Job: the pivot pin at the base of a hydraulic cylinder that tilts a drill mast. Datum: the outer face of the near cheek, depths inward.

- Bearing cheeks with 30 H8 bores: 0 to 12 and 122 to 134. The tube walls beside them have 31 mm holes and don't bear.
- The cylinder's eye, bored 30.1, lies from 25 to 109 and swings on the pin.
- A keeper plate 6 thick is bolted on the near cheek's face. It reaches 5 mm into the 30 mm circle and must stop the pin from turning and from sliding out. It lies on the side toward the cylinder's rod, and the cylinder's force stays within 6 degrees of that line.
- Largest cylinder force: 106 kN, at the relief valve's setting.
- Grease comes from an M8 x 1 nipple at the far end and must reach the eye's middle.

Slurry and dust surround it. One per machine, 40 yearly.

Bending governs. If the eye presses evenly, the moment is 53 kN x (61 - 21) mm = 2.1 kNm. On a 30 mm pin that is about 800 MPa at the surface, and two to three times as much at the edge of a grease hole there. Structural steel would yield, so I use 42CrMo4, quenched and tempered, with an induction-hardened skin, ground to 29.92 mm. In this size the core is sure of only 750 MPa, so the skin must be at least 2 mm deep: below that the stress is 700 MPa, which leaves little to spare. A stiff eye loads the pin nearer its ends, which helps, but a stall test must prove it.

The pin is 150 mm long. It stands out 14 mm at the keeper end and 2 mm at the other. A flat-bottomed slot 6.4 mm wide takes the keeper with 0.2 mm of play a side, and stops both turning and sliding.

From the far end, an M8 x 1 thread leads to a 7 mm bore. A 4 mm cross hole at 67 mm delivers the grease to the eye's middle. It opens 90 degrees from the slot, where bending hardly stresses it. On the keeper's side it would lie in line with the cylinder's force: there the bending stress peaks, with 1600 to 2400 MPa at the hole's edge, and the pushing eye would press the hole shut. Generous chamfers at the far end help the pin find its bores.

The part in FreeCAD (millimetres):

```python
"""Tilt base pin. The near cheek's outer face is z = 0 and the keeper end points to +z, so the brief's depths are negative z. The keeper lies toward +x."""

import FreeCAD as App
import Part
from FreeCAD import Vector

RUN = 0.08
EDGE = 1
SMALL_PIN, PIN_NOSE, KEEPER_BITE, KEEPER_PLAY = 30, 14, 5, 0.2
KEEPER_T = 6
GREASE_WAY = 7
GREASE_DEEP = 70
NIPPLE_TAP = 8
PIN_TAIL = 2
INNER = 110
CHEEK_T = 12

d, grip = SMALL_PIN, INNER + 2 * CHEEK_T
r, end = (d - RUN) / 2, -grip - PIN_TAIL

shaft = Part.makeCylinder(r, PIN_NOSE - end, Vector(0, 0, end))
for z, size in ((end, 2 * EDGE), (PIN_NOSE, EDGE)):
    rim = [e for e in shaft.Edges if abs(e.CenterOfMass.z - z) < 0.01]
    shaft = shaft.makeChamfer(size, rim)

slot_x = d / 2 - KEEPER_BITE - KEEPER_PLAY
slot = Part.makeBox(d - slot_x, d, KEEPER_T + 2 * KEEPER_PLAY, Vector(slot_x, -d / 2, -KEEPER_PLAY))
shaft = shaft.cut(slot)

# A cylinder's pin has one grease way, to the eye
mouth, outlet = end, min(grip / 2, GREASE_DEEP) - grip
shaft = shaft.cut(Part.makeCylinder(8 / 2, NIPPLE_TAP, Vector(0, 0, mouth)))  # M8 x 1
shaft = shaft.cut(Part.makeCylinder(GREASE_WAY / 2, outlet + 4 - mouth, Vector(0, 0, mouth)))
shaft = shaft.cut(Part.makeCylinder(4 / 2, d, Vector(0, 0, outlet), Vector(0, 1, 0)))  # 90 degrees from the slot, clear of the cylinder's line of force

result = shaft
Part.show(result)
```
